- Carries the forward obstacle radar below the camera at the front of a spraying drone.
- Datum: the centre line at the height of the arms; z up, along the face of the front belly cover.
- The cover's face, a 2.5 mm plastic wall, lies behind and ends near z = -120.
- The camera, 72 x 40 mm, is centred at z = -78 in front. Its M4 screws come from inside the cover at x = ±24, z = -68 and -88.
- The radar, 92 x 75 mm and 190 g, is centred at z = -136. It has M4 threads in its back at x = ±34, z = -138 and -164.
- A hose tee sits behind, on the radar's lower screws.
- Leads with plugs up to 18 mm across pass at x = 0, z = -78 and -106.
- Landing doubles all weights; the rotors shake it constantly. Spray reaches it. 1,200 a year.

The radar hangs lower than the cover it is fixed to, so something stiff has to bridge from the camera's screws down past the cover's edge. Everything lies in one plane, and a flat plate with no bends does it.

I cut it by laser from 2.28 mm 5052 sheet, tumble the edges and anodise it. The load is small: twice 190 g, about 25 mm in front, is 0.1 N m, or about 2 MPa. Stiffness against shaking matters more than strength.

The camera's four screws clamp cover, plate and camera together, so the plate needs no fixings of its own and also backs the plastic wall. The outline is 68 mm wide behind the camera and 92 mm behind the radar, so it doesn't stand out past either. All screw holes are 4.5 mm. Two 18 mm holes let the leads through with their plugs on.

The model, in build123d:

```python
"""Sensor plate. Carries camera, radar and hose tee on the face of the front belly cover.

Drawn lying flat: y here is the brief's z, and z runs forward from the cover's face at z = 0.
"""

import math
from build123d import *

PLATE = 3.04
CAMERA_SCREWS = [(x, z) for x in (-24, 24) for z in (-68, -88)]
RADAR_Z = -136
RADAR_SCREWS = [(x, z) for x in (-34, 34) for z in (-2, -28)]
BRACKET = 2.28
PLUG_WAY = 18
UP = Vector(0, 0, 1)
CLEARANCE = {3: 3.4, 4: 4.5, 5: 5.5, 6: 6.6, 8: 9}


def tan(degrees):
    return math.tan(math.radians(degrees))


def outline(*corners):
    """A face through corners (x, y) or (x, y, radius)."""
    face = Face(Wire.make_polygon([c[:2] for c in corners]))
    for radius in {c[2] for c in corners if c[2:] and c[2]}:
        face = face.fillet_2d(radius, [face.vertices().sort_by_distance((*c[:2], 0))[0] for c in corners if c[2:] == (radius,)])
    return face


def both_sides(corners):
    """Corners on +x, and their mirror images."""
    return [*corners, *((-c[0], *c[1:]) for c in reversed(corners) if c[0])]


def pad(faces, start, end, draft=0, on=Plane.XY, mode=Mode.ADD):
    """Extrudes a face, or a list of them, from start to end along the plane's normal; draft narrows it toward the end."""
    faces, over = faces if isinstance(faces, list) else [faces], Rot(180 * (end < start), 0, 0)
    if not draft:
        return extrude([on.offset(start) * face for face in faces], end - start, dir=on.z_dir, mode=mode)
    upright = [Face.make_rect(2000, 2000).intersect(over * face).faces()[0] for face in faces]
    solids = [Solid.extrude_taper(face, (0, 0, abs(end - start)), draft) for face in upright]
    return add([on.offset(start).location * over * (s if s.center().Z > 0 else s.mirror(Plane.XY)) for s in solids], mode=mode)


def boss(d, start, end, at=((0, 0),), draft=0, on=Plane.XY, mode=Mode.ADD):
    """Round bosses or pockets, d across at start."""
    height, foot = abs(end - start), (Align.CENTER, Align.CENTER, Align.MIN)
    with Locations([on.location * Pos(x, y, start) * Rot(180 * (end < start), 0, 0) for x, y in at]):
        if draft:
            Cone(d / 2, d / 2 - height * tan(draft), height, align=foot, mode=mode)
        else:
            Cylinder(d / 2, height, align=foot, mode=mode)


def drill(holes):
    bits = []
    for h in holes:
        wide, tip = (h.ream or h.d) / 2, h.d / 2 / tan(59)
        thread = [(h.tap / 2, h.tap_depth), (wide, h.tap_depth)] if h.tap else []
        top = h.tap / 2 or wide
        mouth = [(h.countersink / 2, 0), (top, h.countersink / 2 - top)] if h.countersink else [(top, 0)]
        section = Plane.XZ * outline((0, 0), *mouth, *thread, (wide, h.depth), (0, h.depth + tip))
        bits.append(seat(h.at, h.along) * Solid.revolve(section, 360, Axis.Z))
    if bits:
        add(bits, mode=Mode.SUBTRACT)


def seat(at, facing=UP):
    """The place of a screw or nut that bears at a point, with its head facing that way."""
    return Plane(origin=at, z_dir=facing).location


SENSOR_LEADS = (-78, -106)


def plate(face, holes=(), windows=(), taps=(), thickness=PLATE):
    """A laser-cut plate with round holes (x, y, d), windows, and holes that are drilled and tapped after."""
    with BuildPart() as flat:
        pad(face, 0, thickness)
        for d in {h[2] for h in holes}:
            boss(d, 0, thickness, [h[:2] for h in holes if h[2] == d], mode=Mode.SUBTRACT)
        for window in windows:
            pad(window, 0, thickness, mode=Mode.SUBTRACT)
        drill(taps)
    return flat.part


face = outline(*both_sides([(34, -58, 4), (34, -100, 2), (46, -100, 3), (46, -172, 5)]))
holes = [(x, z, CLEARANCE[4]) for x, z in CAMERA_SCREWS] + [(x, RADAR_Z + z, CLEARANCE[4]) for x, z in RADAR_SCREWS]

result = plate(face, holes + [(0, z, PLUG_WAY) for z in SENSOR_LEADS], thickness=BRACKET)
```
